This case closes the back of a robot's elbow housing and carries three 14 kg motors. The drive that lifts it has almost no torque to spare. Build rate: 150 a year.

Depths run back from the joint face; x and y from the forearm's axis, seen from behind, y up.

- Housing face: 364 across, M10 threads on a 332 circle at 0, 36, 72, 108, 144, 180, −51 and −129°, 8 mm dowels at 18° and 126°. Below the case a web runs back at y = −151. Nearer the face a saddle on it reaches −149, and over the first 4 mm a step reaches −147.
- Inside: a reducer flange, 262 across, to 18; wheels 255 across from 32 to 76; a wheel 105 across from 94 to 114, its hub to 128.
- That wheel's shaft ends in a 25 × 47 × 12 bearing, from 128.
- Motor mounts at (±126, −82) and (0, −75), seated at 148: 66 spigot, 8 long, four M6 on a 78 circle. Their pinions are 55 across.

Each motor reacts 45 N m. The case holds grease.

Weight at the elbow matters and the loads are small, so this is an A356 casting. Sand casting over one core suits 150 a year and a room that opens only at the joint face. Walls have 1.5° of draft.

The outside follows the housing's 364 circle, cut flat at y = −145. That clears the web by 6 but the step at the joint by only 2, so a casting that runs over there must be dressed. The room is 304 across, which clears the reducer's flange and leaves a 30 mm rim for the M10 screws and dowels.

The two outer pinions reach past that room. Their pockets begin 20 behind the joint face, so the face stays closed all round and can be sealed. Outside, bosses follow the pockets.

The large room ends at 100 under a roof that is 12 thick. A roof of 24 would weigh about 1.7 kg more, which is too heavy for this drive, and the loads don't call for it. At 3 g, a 14 kg motor whose weight hangs 200 behind its seat tips it with 82 N m. At 45 N m its pinion's teeth push with 1,920 N, up to 106 in front of the seat, which adds 203 N m. Even if the roof bore all 285 N m without help from the side walls, that would put about 35 N/mm² in it, and A356 yields at about 80 even as cast. The small wheel and its pinion need more depth, so a narrower pocket goes on to 128, with the bearing's seat in its floor. All three motor seats finish at 148, in one plane, so they are cut in one setting from the joint face. Two M10 plugs at the top take grease.

The part in build123d (millimetres):

```python
"""Gear case."""

import math
from functools import cache
from typing import NamedTuple
from build123d import *

FOREARM_RISE = 255  # elbow to the forearm's centre line
NEAR, FAR = SIDES = (-1, 1)
DRAFT = 1.5
LEAD_IN = 1
EDGE_BREAK = 0.5  # on cut edges that a hand meets
THREAD_PITCH = {3: 0.5, 4: 0.7, 5: 0.8, 6: 1, 8: 1.25, 10: 1.5, 12: 1.75, 16: 2, 20: 2.5}
TAP_DRILL = {3: 2.5, 4: 3.3, 5: 4.2, 6: 5, 8: 6.8, 10: 8.5, 12: 10.2, 16: 14, 20: 17.5}
CLEARANCE = {3: 3.4, 4: 4.5, 5: 5.5, 6: 6.6, 8: 9, 10: 11, 12: 13.5, 16: 17.5, 20: 22}
COUNTERBORE = {6: 11, 8: 15, 10: 18, 12: 20, 16: 26, 20: 33}
COUNTERSINK = 2.24  # ISO 10642 head, times the thread
DRILL_POINT = 140


class Holes(NamedTuple):
    """A pattern on a face whose z points out of the metal. kind: tapped, drilled, reamed, counterbored or countersunk."""

    face: Plane
    points: list
    kind: str
    size: float  # the thread or screw; the diameter if drilled or reamed
    depth: float
    head: float = 0  # depth of the counterbore
    edge: float = 0  # the chamfer at its mouth


class Gear(NamedTuple):
    module: float
    teeth: int

    @property
    def pitch_r(self):
        return self.module * self.teeth / 2

    @property
    def tip_r(self):
        return self.pitch_r + self.module


def polar(r, angle):
    return r * math.cos(math.radians(angle)), r * math.sin(math.radians(angle))


def bolt_circle(r, count, start=0, skip=()):
    return [polar(r, start + 360 * k / count) for k in range(count) if k not in skip]


def level(z, x=0, y=0, way=1):
    """A face that looks up, or down."""
    return Plane((x, y, z), (1, 0, 0), (0, 0, way))


BEARING_6005 = (25, 47, 12)
PLUG_THREAD = 10
DOWEL_D = 8
DOWEL_LENGTH = 20
WEB_TOP = 104
BARREL_R = 182
CASE_FLAT = FOREARM_RISE - WEB_TOP - 6
CASE_POINTS = [polar(166, 90 + s * a) for a in (18, 54, 90, 141) for s in SIDES]
CASE_DOWEL_POINTS = [polar(166, 90 + a) for a in (-72, 36)]
MOTOR_PINION, LARGE_WHEEL, SMALL_WHEEL = Gear(2.5, 20), Gear(2.5, 100), Gear(2.5, 40)
DRIVE_ANGLE = {4: -33, 5: -147, 6: -90}
DRIVE_WHEEL = {4: LARGE_WHEEL, 5: LARGE_WHEEL, 6: SMALL_WHEEL}
DRIVE_AT = {n: polar(MOTOR_PINION.pitch_r + DRIVE_WHEEL[n].pitch_r, DRIVE_ANGLE[n]) for n in DRIVE_ANGLE}
CASE_DEPTH, CASE_EDGE, CASE_PAD, CASE_ROOM_R, CASE_ROOM_Z, CASE_POCKET_Z = 112, 16, 148, 152, 100, 128  # the roof over the large room is 12 thick
PINION_ROOM_Z = 20  # the pinions' pockets begin here, so the joint face is closed all round
MOTOR_NECK_R = 46
MOTOR_NECK_SPIGOT_R = 33
MOTOR_NECK_SPIGOT = 8
MOTOR_NECK_THROAT_R = 28.5
MOTOR_NECK_POINTS = bolt_circle(39, 4)
CASE_HOLES = [
    Holes(level(CASE_PAD), CASE_POINTS, "counterbored", 10, CASE_PAD + 2, CASE_PAD - 101),
    Holes(level(CASE_PAD), [(x + a, y + b) for x, y in DRIVE_AT.values() for a, b in MOTOR_NECK_POINTS], "tapped", 6, 13),
]
CASE_PLUG_HOLES = Holes(level(CASE_DEPTH), [polar(120, 90 + s * 36) for s in SIDES], "tapped", PLUG_THREAD, CASE_DEPTH - CASE_ROOM_Z + 3, edge=EDGE_BREAK)
CASE_DOWEL_HOLES = Holes(level(0, way=-1), [(x, -y) for x, y in CASE_DOWEL_POINTS], "reamed", DOWEL_D, DOWEL_LENGTH / 2 + 1)


def belt(circles, inset=0):
    """The face inside a line drawn anticlockwise round circles (x, y, r): r = 0 is a corner, r < 0 a hollow."""
    circles = [(Vector(x, y), r - inset) for x, y, r in circles]
    normals = []
    for (a, ra), (b, rb) in zip(circles, circles[1:] + circles[:1]):
        normals.append(math.degrees(math.atan2((b - a).Y, (b - a).X) - math.acos((ra - rb) / (b - a).length)))
    edges = []
    for k, (centre, r) in enumerate(circles):
        arrive, leave = normals[k - 1], normals[k]
        sweep = (leave - arrive) % 360 if r > 0 else -((arrive - leave) % 360)
        if r:
            edges.append(Edge.make_three_point_arc(*(centre + Vector(polar(r, arrive + sweep * t)) for t in (0, 0.5, 1))))
        after, r_after = circles[(k + 1) % len(circles)]
        edges.append(Edge.make_line(centre + Vector(polar(r, leave)), after + Vector(polar(r_after, leave))))
    return Face(Wire(edges))


def chamfered(profile):
    """A corner (r, z, c) becomes the two ends of its chamfer."""
    points = []
    for before, corner, after in zip(profile[-1:] + profile[:-1], profile, profile[1:] + profile[:1]):
        here = Vector(corner[:2])
        ends = [here + (Vector(p[:2]) - here).normalized() * corner[2] for p in (before, after)] if len(corner) > 2 else [here]
        points += [(p.X, p.Y) for p in ends]
    return points


def spin(profile, on=Plane.XY, mode=Mode.ADD, rounds=()):
    """Revolves a half section (r, z) about the plane's z; rounds: (number of a corner, radius)."""
    points = [on.from_local_coords((r, 0, z)) for r, z in chamfered(profile)]
    section = Face(Wire.make_polygon(points))
    for k, radius in rounds:
        section = section.fillet_2d(radius, [section.vertices().sort_by_distance(points[k])[0]])
    return revolve(section, Axis(on.origin, on.z_dir), mode=mode)


def bore(face, *steps):
    """Cuts steps (radius, depth) into a face, each with its lead-in."""
    profile, top = [(0, 1), (steps[0][0] + LEAD_IN, 1)], 0
    for r, depth in steps:
        profile += [(r + LEAD_IN, -top), (r, -top - LEAD_IN), (r, -depth)]
        top = depth
    spin(profile + [(0, -top)], face, Mode.SUBTRACT)


def boss(face, circles, height, mode=Mode.ADD):
    """A drafted pad that rises from a face: round a belt of circles, or one circle."""
    x, y, r = circles[0]
    sketch = belt(circles) if len(circles) > 1 else Pos(x, y) * Face(Wire.make_circle(r))
    return extrude(face * sketch, height, dir=face.z_dir, taper=DRAFT, mode=mode)


def drilled_depth(holes):
    """How deep the drill's full diameter goes."""
    return holes.depth + {"tapped": 2 * THREAD_PITCH.get(holes.size, 0), "reamed": 2}.get(holes.kind, 0)


def drill_size(holes):
    if holes.kind in ("drilled", "reamed"):
        return holes.size - 0.2 * (holes.kind == "reamed")
    return (TAP_DRILL if holes.kind == "tapped" else CLEARANCE)[holes.size]


def cut_holes(*patterns, point=DRILL_POINT):
    """Threads are plain, at their major diameter."""
    for holes in patterns:
        r, end = drill_size(holes) / 2, drilled_depth(holes)
        if holes.kind == "counterbored":
            mouth = [(COUNTERBORE[holes.size] / 2, 0), (COUNTERBORE[holes.size] / 2, -holes.head), (r, -holes.head)]
        elif holes.kind == "countersunk":
            mouth = [(COUNTERSINK * holes.size / 2, 0), (r, r - COUNTERSINK * holes.size / 2)]
        elif holes.kind == "drilled":
            mouth = [(r, 0)]
        else:
            mouth = [(holes.size / 2, 0), (holes.size / 2, -holes.depth), (r, -holes.depth)]
        if holes.edge:
            mouth[:1] = [(mouth[0][0] + holes.edge, 0), (mouth[0][0], -holes.edge)]
        profile = [(0, 1), (mouth[0][0], 1), *mouth, (r, -end), (0, -end - r / math.tan(math.radians(point / 2)))]
        form = Solid.revolve(Face(Wire.make_polygon([(a, 0, b) for a, b in profile])), 360, Axis.Z)
        with Locations(*seats(holes)):
            add(form, mode=Mode.SUBTRACT)


def rim_of(part, face):
    """The outline of a piece's flat face that lies in that plane, round its origin."""
    flats = [f for f in part.faces().filter_by(GeomType.PLANE) if face.contains(f.center(), 0.001) and f.normal_at().dot(face.z_dir) > 0.999]
    return min((f.outer_wire() for f in flats), key=lambda wire: (wire.bounding_box().center() - face.origin).length)


def break_section(r):
    """What is cut off the rim of a round boss; it runs on through the draft of its wall."""
    return [(r - EDGE_BREAK, 0), (r + EDGE_BREAK / 2, -1.5 * EDGE_BREAK), (r + EDGE_BREAK / 2, 0)]


def break_rims(piece, *faces):
    for face in faces:
        edges = rim_of(piece.part, face).edges()
        if len(edges) == 1:
            spin(break_section(edges[0].radius), face, Mode.SUBTRACT)
        else:
            chamfer(edges, EDGE_BREAK)


def seats(holes, rise=0):
    """Where a pattern's screws stand, so far above its face."""
    return [holes.face.location * Pos(x, y, rise) for x, y in holes.points]


@cache
def gear_case_body():
    with BuildPart() as body:
        with BuildSketch():
            Circle(BARREL_R)
            with Locations((0, -CASE_FLAT)):
                Rectangle(2 * BARREL_R, BARREL_R, align=(Align.CENTER, Align.MAX), mode=Mode.SUBTRACT)
        extrude(amount=CASE_DEPTH, taper=DRAFT)
        fillet(body.faces().sort_by(Axis.Z)[-1].edges().filter_by(GeomType.CIRCLE), CASE_EDGE)
        for n in (4, 5):
            boss(Plane.XY, [(*DRIVE_AT[n], MOTOR_NECK_R + 5)], CASE_PAD)
        boss(level(CASE_DEPTH - 10), [(0, 0, SMALL_WHEEL.tip_r + 20), (*DRIVE_AT[6], MOTOR_NECK_R + 4)], CASE_PAD - CASE_DEPTH + 10)
    return body.part


@cache
def gear_room():
    with BuildPart() as room:
        boss(Plane.XY, [(0, 0, CASE_ROOM_R)], CASE_ROOM_Z)
        with Locations((0, 11 - CASE_FLAT)):
            Box(3 * BARREL_R, BARREL_R, 3 * CASE_DEPTH, rotation=(-DRAFT, 0, 0), align=(Align.CENTER, Align.MAX, Align.CENTER), mode=Mode.SUBTRACT)
        for n in (4, 5):
            boss(level(PINION_ROOM_Z), [(*DRIVE_AT[n], MOTOR_PINION.tip_r + 7)], CASE_ROOM_Z - PINION_ROOM_Z + 10)
        boss(level(CASE_ROOM_Z - 10), [(0, 0, SMALL_WHEEL.tip_r + 6), (*DRIVE_AT[6], MOTOR_PINION.tip_r + 5)], CASE_POCKET_Z - CASE_ROOM_Z + 10)
    return room.part


NECK_SEAT = (MOTOR_NECK_SPIGOT_R, MOTOR_NECK_SPIGOT + 1), (MOTOR_NECK_THROAT_R + 1, CASE_PAD - CASE_ROOM_Z)
CASE_SEAT = (BEARING_6005[1] / 2, BEARING_6005[2]), (BEARING_6005[1] / 2 - 4, BEARING_6005[2] + 2)

with BuildPart() as case:
    add(gear_case_body())
    add(gear_room(), mode=Mode.SUBTRACT)
    break_rims(case, *(level(CASE_PAD, x, y) for x, y in DRIVE_AT.values()))
    for x, y in DRIVE_AT.values():
        bore(level(CASE_PAD, x, y), *NECK_SEAT)
    bore(level(CASE_POCKET_Z, way=-1), *CASE_SEAT)
    cut_holes(*CASE_HOLES, CASE_PLUG_HOLES, CASE_DOWEL_HOLES)
    break_rims(case, level(0, way=-1))

result = case.part
```
